On a padded back panel, the seam between a mesh and the cloth above it needs a cover on each side of the spine. Taking the centreline and a line 14 mm above the belt's lower edge as zero, the right-hand seam runs from the panel's edge, 83 mm out and 241 mm up, to 20.5 and 272.5 mm, then to 13 and 288 mm and on level to the centreline; a strap slot lies 1 mm above its long run, a label of 37 x 19 mm is centred 293 mm up, and the panel's edge tape begins about 74 mm out and, at the top, 294 mm up. A webbing tab lies across the cover and is tacked down at its edge, but the layers beneath take the tab's pull; 600 covers are needed a year, half for each side.

The cover has to hide a raw seam that changes direction and finish neatly at both ends. A straight tape would need a fold at the corner, so I cut the whole run by laser from 1 mm polyester cloth as one angled strip.

The long leg is about 7 mm wide. It reaches some 2.5 mm above the seam and nearly 5 mm below it, and so also laps the lower edge of the strap slot. The strip then turns up beside the centreline and ends in a tab 18 mm wide and 10 mm high, which disappears under the label and stops at the edge tape above.

At the outer end it is cut to the line of the edge tape, so the two meet without a lump. The cloth is alike on both faces, so the same piece turned over serves the other side.

CAD program (CadQuery, mm):

```python
"""Yoke trim. Over the mesh's top edge and the lower edge of the shoulder strap's slot; it ends under the label."""

import cadquery as cq

CLOTH_T = 1  # cloth, narrow webbing and heavy tape
PAD_BINDING_W = 9
PAD_HALF = [(60, 145), (89, 266), (48, 303)]  # x, y
YOKE_TRIM = [(0, 284), (12, 284), (17, 269), (80, 237), (80, 245), (22, 274.5), (18, 284), (18, 300), (0, 300)]

# The upper pad, inside the edge of the binding
corners = PAD_HALF + [(-x, y) for x, y in reversed(PAD_HALF)]
pad = cq.Workplane("XY").polyline(corners).close().offset2D(-PAD_BINDING_W).extrude(CLOTH_T)

result = cq.Workplane("XY").polyline(YOKE_TRIM).close().extrude(CLOTH_T).intersect(pad)
```
